Design the lengthwise member that joins two sliding tubes to the leg of a track unit on a field robot.

- Datum: the member's centre; y runs lengthwise.
- Slides: two S355 tubes, 40 wide and 90 high, meet its inboard side at y = ±180. Their outer faces lie at ±200, and the member with its two 3 mm end caps should finish flush with them.
- Leg: a 6 mm plate, 90 long, under the middle.
- Outboard: a flange on three M10 bolts at mid-height, y = −126, 4 and 79. Each bolt runs in a 16 mm sleeve that takes its clamping force.
- On top: customers' frames, on vertical M10 bolts at y = ±100 and ±150.
- Load: 3.8 kN upward from the track, 90 mm outboard of the member's centre line.
- Mud and rain. 200 pieces a year.

The track pushes up outboard of the member, so it is bent and twisted at once. That calls for a closed section. I take S355 tube, 90 × 50 × 4 mm: its height matches the slides, so their tops run level. Its corners are round by 8 mm, so only the middle 74 mm of each slide's end lies on a flat face. Along the slide's top and bottom walls the weld must fill a gap of 2 to 8 mm.

Bending between the slides is 3,826 × 0.36 / 4 = 344 N m. On 22,800 mm³ that gives 15 MPa. The twist of 344 N m splits between both ends and adds about 5.5 MPa of shear. Strength is ample.

The tube is sawn to 394 mm, which with two 3 mm caps makes the 400 mm over the slides. Three 16.3 mm holes pass both side walls for the sleeves, so the bolts cannot crush the tube; at 16 mm the sleeves would have no play. Four more 16.3 mm holes pass top and bottom, because the customers' bolts need sleeves too. At 50 N m each pulls with 50 / (0.2 × 0.010) = 25 kN, while round plain 11 mm holes the 4 mm walls would already see about 5,000 / 4² = 313 MPa at 5 kN, so they would sink in and the bolts would lose their grip; rain would get in there too. I ask the sleeves' designer for four more in S355, 16 × 2.5 mm and 90 mm long. On 106 mm² each takes the 25 kN at 236 MPa, below its yield of 355. They are welded in and ground flush, and pass the cross sleeves with 5 mm to spare. With caps and sleeves welded in, the tube would have no opening left, and hot gas would blow out through the last weld. So a 6 mm hole in the bottom wall at y = 125, midway between two sleeves, serves as vent and drain. Sawn ends and hole mouths are broken by 0.3 mm. That clears the burrs where caps and sleeves are welded on; at an open hole it also helps the coating, which thins on sharp edges.

CAD program (build123d, mm):

```python
"""Side member."""

from build123d import *

PLAY = 0.3  # of a sleeve in its holes
EDGE_BREAK = 0.3  # on the cut edges of plates and tubes that are too large to tumble
BEAM = (50, 100, 4, 8)  # width, height, wall, corner radius
BEAM_Y = 180
SLIDE = (40, 90, 3, 6)
SLIDE_SHIFT = (BEAM[0] - 2 * BEAM[2] - SLIDE[0]) / 2  # slides and member sit 1 mm toward +y from the frame's middle, from which OUTRIGGER_BOLT_YS are measured
MEMBER = (50, 90, 4, 8)
CAP_T = 3
MEMBER_LENGTH = 2 * BEAM_Y + SLIDE[0] - 2 * CAP_T
CRUSH_TUBE = (16, 2.5)  # diameter and wall, round each outrigger bolt and each carrier's bolt
MEMBER_HOLE_YS = (-150, -100, 100, 150)  # for carriers that stand on the frame
OUTRIGGER_BOLT_YS = (-125, 5, 80)
VENT_D, VENT_Y = 6, 125  # midway between two of the carriers' bolts


def tube_section(w, h, wall, r):
    with BuildSketch() as sketch:
        RectangleRounded(w, h, r)
        RectangleRounded(w - 2 * wall, h - 2 * wall, r - wall, mode=Mode.SUBTRACT)
    return sketch.sketch


def tube_edges(tube, axis):
    """Both sawn ends of a box section along that axis, inside and out, and the mouths of the holes in its walls."""
    ends = [tube.faces().sort_by(axis)[k] for k in (0, -1)]
    outside = [tube.faces().sort_by(way)[k] for way in (Axis.X, Axis.Y, Axis.Z) for k in (0, -1)]
    return [edge for face in ends for edge in face.outer_wire().edges()] + [edge for face in outside for wire in face.inner_wires() for edge in wire.edges()]


with BuildPart() as member:
    extrude(Plane.XZ * tube_section(*MEMBER), MEMBER_LENGTH / 2, both=True)
    with Locations(*[(0, y) for y in MEMBER_HOLE_YS]):
        Cylinder((CRUSH_TUBE[0] + PLAY) / 2, MEMBER[1], mode=Mode.SUBTRACT)
    with Locations((0, VENT_Y)):
        Cylinder(VENT_D / 2, MEMBER[1], align=(Align.CENTER, Align.CENTER, Align.MAX), mode=Mode.SUBTRACT)  # vent and drain
    with BuildSketch(Plane.YZ):
        with Locations(*[(y - SLIDE_SHIFT, 0) for y in OUTRIGGER_BOLT_YS]):
            Circle((CRUSH_TUBE[0] + PLAY) / 2)
    extrude(amount=MEMBER[0], both=True, mode=Mode.SUBTRACT)
    chamfer(tube_edges(member, Axis.Y), EDGE_BREAK)

result = member.part
```
